- Protects the front wall of a drone's undercarriage when it drifts or is pushed against a kerb or a case edge lower than the arms.
- Wall: flat sheet, 2 mm thick, with a 4.5 mm hole on the bumper's axis.
- Air windows surround the spot; stay within a 50 mm circle to leave them open.
- Behind the wall, 15 mm is free.
- The knock may reach 250 N, head-on or glancing. No metal may touch the obstacle.
- Outdoors, on a hire machine: it should be replaceable with hand tools.
- 200 a year, too few for a mould.

A glancing knock should slide off, so the bumper is a low dome in acetal, which is tough and slippery. At this number it is turned from bar.

The back is flat and 48 mm across, just inside the free circle. It spreads 250 N over about 1,800 mm² of the thin wall, or 0.14 MPa. A 5 mm thick rim gives the edge some body, and from there the dome rises on a 36 mm radius to 13 mm.

An M4 cap screw goes through the middle to a washer and lock nut behind the wall. Its head lies in an 8 mm counterbore, 5 mm deep, and ends 1 mm below the top, so only plastic meets the obstacle. The ring of flat left round the counterbore takes a head-on 250 N at about 4 MPa.

CAD program (CadQuery, mm):

```python
"""Bumper."""

import cadquery as cq

M4_CLEAR = 4.5
BUMPER_D, BUMPER_RIM, BUMPER_H, BUMPER_FLAT, BUMPER_DOME_R, BUMPER_SEAT, BUMPER_BORE = 48, 5, 13, 12, 36, 8, 8

bumper = (
    cq.Workplane("XZ")
    .lineTo(BUMPER_D / 2, 0)
    .lineTo(BUMPER_D / 2, BUMPER_RIM)
    .radiusArc((BUMPER_FLAT / 2, BUMPER_H), -BUMPER_DOME_R)
    .lineTo(0, BUMPER_H)
    .close()
    .revolve(360, (0, 0, 0), (0, 1, 0))
    .faces(">Z")
    .workplane(origin=(0, 0, 0))
    .cboreHole(M4_CLEAR, BUMPER_BORE, BUMPER_H - BUMPER_SEAT)
)

result = bumper
```
